The fixed half of a small outrunner motor carries the stator outside and the rotor's bearings inside. From its mounting face, z = 0, it hangs down from a 3.5 mm plate by four M2x8 screws on a 12 mm circle; the windings begin at z = -5.7 and the screws must not reach them. A stator core of 9 mm bore sits from z = -7 to -13, and the rotor's 25.4 mm rim turns with its upper edge at z = -6.1. Two 3 x 7 x 3 mm bearings carry the shaft, the lower one taking 8.7 N of upward thrust. Peak torque is 0.08 N m, three 1.5 mm leads side by side must get out sideways, and 4,000 are needed a year.

All the fits here are round and share one axis, so I turn the base from 6061-T6 bar and mill only the openings and screw holes.

A flange 5.3 mm high takes the M2 threads. The screws enter by 4.5 mm and end 1.2 mm short of the windings. The flange widens from 19.6 to 24.8 mm and stays 0.8 mm above the turning rim.

Below it runs a 9 mm tube with a 9.8 mm shoulder that sets the core's height. The core is bonded on. At 0.08 N m the bond carries 17.8 N over π x 9 x 5.1 = 144 mm², or 0.12 MPa.

The bearing seats are 6.99 mm, a light press. A 6 mm step between them takes the thrust from the lower bearing and sets the centres 6.7 mm apart. Four curved windows lie between the screws. One opens into a way 5.4 mm wide for the leads, which need 4.7 mm.

The part in build123d (millimetres):

```python
"""Motor base."""

from math import cos, radians, sin
from build123d import *

MOTOR_PCD = 12
EDGE_BREAK = 0.3
BASE_TOP_D, BASE_D, BASE_RIM_H, BASE_CONE_H, BASE_H = 19.6, 24.8, 1.8, 4.7, 5.3
BASE_WINDOW_R, BASE_WINDOW_W, BASE_WINDOW_ARC, LEAD_WAY_W, LEAD_WAY_H = 7.2, 3, 26, 5.4, 3.8
TUBE_D, TUBE_SHOULDER_D, TUBE_END_Z, TUBE_MOUTH_D, STEP_D = 9, 9.8, -12.4, 7.2, 6
BEARING_D = 7
BEARING_W = 3
BEARING_PRESS = 0.01
BEARING_SEAT_D = BEARING_D - BEARING_PRESS
UPPER_BEARING_Z, LOWER_BEARING_Z = -3.5, -10.2
STATOR_Z = -7
BASE_DOWN = (Align.CENTER, Align.CENTER, Align.MAX)


def polar(r, angle):
    return Vector(r * cos(radians(angle)), r * sin(radians(angle)))


def turned(profile):
    """Revolves a profile of (radius, z) about Z, in the part being built."""
    with BuildSketch(Plane.XZ) as section:
        Polygon(*profile, align=None)
    revolve(section.sketch, Axis.Z)


def drill(points, d, z, depth):
    """Holes that go down from z, in the part being built."""
    with Locations(*[(x, y, z) for x, y in points]):
        Cylinder(d / 2, depth, align=BASE_DOWN, mode=Mode.SUBTRACT)


def motor_screws(centre=(0, 0)):
    return [tuple(Vector(centre) + polar(MOTOR_PCD / 2, a))[:2] for a in range(0, 360, 90)]


def base_window():
    with BuildSketch() as window:
        SlotArc(Edge.make_three_point_arc(*(polar(BASE_WINDOW_R, a * BASE_WINDOW_ARC / 2) for a in (-1, 0, 1))), BASE_WINDOW_W)
    return window.sketch


# The leads leave toward 45 degrees
top, foot, seat = BASE_TOP_D / 2, BASE_D / 2, BEARING_SEAT_D / 2
with BuildPart() as base:
    turned([(seat + EDGE_BREAK, 0), (top - EDGE_BREAK, 0), (top, -EDGE_BREAK), (top, -BASE_RIM_H), (foot, -BASE_CONE_H), (foot, -BASE_H),
            (TUBE_SHOULDER_D / 2, -BASE_H), (TUBE_SHOULDER_D / 2, STATOR_Z), (TUBE_D / 2, STATOR_Z), (TUBE_D / 2, TUBE_END_Z + EDGE_BREAK),
            (TUBE_D / 2 - EDGE_BREAK, TUBE_END_Z), (TUBE_MOUTH_D / 2, TUBE_END_Z), (TUBE_MOUTH_D / 2, LOWER_BEARING_Z - EDGE_BREAK), (seat, LOWER_BEARING_Z),
            (seat, LOWER_BEARING_Z + BEARING_W), (STEP_D / 2, LOWER_BEARING_Z + BEARING_W), (STEP_D / 2, UPPER_BEARING_Z),
            (seat, UPPER_BEARING_Z), (seat, -EDGE_BREAK)])
    window = base_window()
    with BuildSketch(), PolarLocations(0, 4, start_angle=45):
        add(window)
    extrude(amount=-BASE_H, mode=Mode.SUBTRACT)
    with Locations(Rot(Z=45) * Pos(BASE_WINDOW_R, 0)):
        Box(foot, LEAD_WAY_W, LEAD_WAY_H, align=(Align.MIN, Align.CENTER, Align.MAX), mode=Mode.SUBTRACT)
    drill(motor_screws(), 2, 0, BASE_H)

result = base.part
```
